We need the side piece of a small sprung rocker that presses a roller onto a robot's track belt. Two make a rocker and there are four rockers, so 2,400 a year.

With the pivot as origin, x toward the roller and z up:

- pivot: a 12 mm pin in a plain bush, 14 outside, with a flange 1 thick
- roller axle at (70, -7.6), held by an M5 screw
- spring pin at (37, 56), also held by an M5 screw
- a fixed round stop, 20 in diameter, at (0, 67), which must end the roller's rise at about 20 mm

The neighbouring rocker's matching piece sits 5.2 mm along the same pin, face to like face, with a bush flange between.

The spring pulls with 58 N at rest and 113 N at the stop. A ledge can put 220 N on the roller. Water and grit get everywhere.

Three points in one plane make a flat bell crank, so it is laser-cut from 6061-T6 plate and only the bush's 14 mm seat is drilled and reamed.

Thickness comes from the neighbour: 5.2 less a 1 mm flange leaves 4.2, so I use 4. At the stop, roller, spring and stop together load the pivot with about 290 N (230 sideways, 172 up). Even on one bush that is 290 / (12 × 4) = 6 MPa.

The outline is drawn tight round three discs: radius 13 at the pivot, 11 at the axle and 9 at the spring pin. The last one matters most, because the edge beside it meets the stop. With these radii that happens after 16.8 degrees, when the roller has risen 20.5 mm.

The screw holes are 5.5. A 30 mm hole in the middle saves weight and leaves bands of at least 14 mm all round.

The part in FreeCAD (millimetres):

```python
"""Rocker cheek. A bell crank about its origin: roller outward, spring pin above.

Up is y here, where the brief has z; the thickness runs along z.
"""

import math
import FreeCAD as App
import Part
from FreeCAD import Vector

CLEAR = {3: 3.4, 4: 4.5, 5: 5.5, 6: 6.6, 8: 9.0}
AXLE_Z = 75
PULLEY_R = 69.1
TOOTH_H = 2.5
IDLER_R = PULLEY_R - TOOTH_H
POST_RISE = 29
PIVOT = (235, AXLE_Z - POST_RISE)
ROLLER_D = 60
ROLLER_REACH = 70
ROLLER_Z = AXLE_Z - IDLER_R + ROLLER_D / 2
CHEEK_T = 4
EAR, EAR_R, BOSS_R = (37, 56), 9, 13
BUSH_D = 14


def hull(*discs):
    """The outline round discs (x, y, radius), given counter-clockwise."""
    normals = []
    for (x0, y0, r0), (x1, y1, r1) in zip(discs, discs[1:] + discs[:1]):
        normals.append(math.atan2(y1 - y0, x1 - x0) - math.acos((r0 - r1) / math.hypot(x1 - x0, y1 - y0)))
    arcs = []
    for (x, y, r), a, b in zip(discs, normals[-1:] + normals[:-1], normals):
        sweep = (b - a) % math.tau
        arcs.append([Vector(x + r * math.cos(a + sweep * f), y + r * math.sin(a + sweep * f), 0) for f in (0, 0.5, 1)])
    edges = []
    for arc, after in zip(arcs, arcs[1:] + arcs[:1]):
        edges += [Part.Arc(*arc).toShape(), Part.makeLine(arc[2], after[0])]
    return Part.Face(Part.Wire(edges))


CHEEK_AXLE, CHEEK_EAR = (ROLLER_REACH, ROLLER_Z - PIVOT[1]), EAR

cheek = hull((0, 0, BOSS_R), (*CHEEK_AXLE, 11), (*CHEEK_EAR, EAR_R)).extrude(Vector(0, 0, CHEEK_T))
holes = [
    Part.makeCylinder(r, CHEEK_T + 2, Vector(x, y, -1))
    for (x, y), r in (
        ((0, 0), BUSH_D / 2),
        (CHEEK_AXLE, CLEAR[5] / 2),
        (CHEEK_EAR, CLEAR[5] / 2),
        ((36, 16), 15),
    )
]

result = cheek.cut(holes)
Part.show(result)
```
